- Joins two hollow frame rails of a solar module at a mitred right angle and keeps the mitre shut.
- Datum: the corner where the inner faces of the two outer walls meet.
- Each rail offers a chamber 10.4 mm wide and 22.7 mm high. Drain openings start 59.7 mm from the datum and must stay free.
- After assembly a press pushes each rail's inner wall 0.9 mm into the chamber, between 23 and 27 mm from the datum. The key must lock on that dent.
- The rails carry an insulating oxide, but the dent's edges are sheared bare. Earth current passes from rail to rail here.
- Snow sends up to 870 N of shear through a corner.
- A machine pushes it in straight, without lubricant.
- Outdoors, −40 to +85 °C; 4,000,000 a year.

The shape is the same through its whole height, so it is extruded in 6061-T6, sawn to 22.4 mm and tumbled. That leaves 0.3 mm of play in the chamber's height. The metal stays bare, to make contact with the dent.

Each leg is 44 mm long and ends well before the drain. Six saw teeth, 1 mm high, measure 10.48 mm across, 0.08 mm more than the chamber. They ramp toward the tip, so they slide in and resist coming out. A 4 mm taper at the tip finds the opening.

One tooth has its steep face at 27 mm, where the dent ends. The recess behind it runs back to 21.5 mm, so the 4 mm dent fits with room to spare.

Slots through the legs save metal and leave 2.8 mm walls. The shear there is 870 N / (5.6 × 22.4 mm²) = 7 MPa.

CAD program (FreeCAD, mm):

```python
"""Corner key."""

import FreeCAD as App
import Part
from FreeCAD import Vector
import math

LIP = 13
RAIL_WALL = 1.3
KEY_LEG, KEY_H, KEY_WALL, KEY_TIGHT, KEY_NOSE = 44, 22.4, 2.8, 0.08, 4
KEY_VOID_L, KEY_VOID_XS = 12, (19, 35)
TOOTH_XS, TOOTH_H, TOOTH_LAND, TOOTH_L = (39, 35, 31, 27, 18, 14), 1, 1, 3.5
CHAMBER_W = LIP - 2 * RAIL_WALL


def slot(x, y, length, width):
    """A round-ended slot along x, centred on (x, y)."""
    r = width / 2
    x0, x1 = x - length / 2 + r, x + length / 2 - r
    a, b = Vector(x0, y - r, 0), Vector(x1, y - r, 0)
    c, d = Vector(x1, y + r, 0), Vector(x0, y + r, 0)
    return Part.Face(Part.Wire([
        Part.LineSegment(a, b).toShape(),
        Part.Arc(b, Vector(x1 + r, y, 0), c).toShape(),
        Part.LineSegment(c, d).toShape(),
        Part.Arc(d, Vector(x0 - r, y, 0), a).toShape(),
    ]))


def key_section():
    """Two hollow legs, with saw teeth; the rails' crimps lock behind them and, sheared bare, bond the frame for earthing."""
    crest = CHAMBER_W + KEY_TIGHT
    root = crest - TOOTH_H
    nose = KEY_LEG - KEY_NOSE
    teeth = [point for x in TOOTH_XS for point in ((x + TOOTH_L, root), (x + TOOTH_LAND, crest), (x, crest), (x, root))]

    # One leg along x, the other its mirror image along y, with a fillet in the inner corner
    bend = root + TOOTH_H
    leg = [(2, 0), (nose, 0), (KEY_LEG, TOOTH_H), (KEY_LEG, root), *teeth, (bend, root)]
    points = [(y, x) for x, y in reversed(leg)] + leg
    outline = Part.makePolygon([Vector(x, y, 0) for x, y in points])
    middle = bend - TOOTH_H * math.sqrt(0.5)
    fillet = Part.Arc(Vector(bend, root, 0), Vector(middle, middle, 0), Vector(root, bend, 0)).toShape()
    section = Part.Face(Part.Wire(outline.Edges + [fillet]))

    voids = [slot(x, root / 2, KEY_VOID_L, root - 2 * KEY_WALL) for x in KEY_VOID_XS]
    voids += [void.mirror(Vector(0, 0, 0), Vector(1, -1, 0)) for void in voids]
    bore = Part.Circle(Vector(root / 2, root / 2, 0), Vector(0, 0, 1), root / 2 - KEY_WALL)
    voids.append(Part.Face(Part.Wire(bore.toShape())))
    return section.cut(voids).Faces[0]


key = key_section().translated(Vector(0, 0, -KEY_H / 2)).extrude(Vector(0, 0, KEY_H))

result = key
Part.show(result)
```
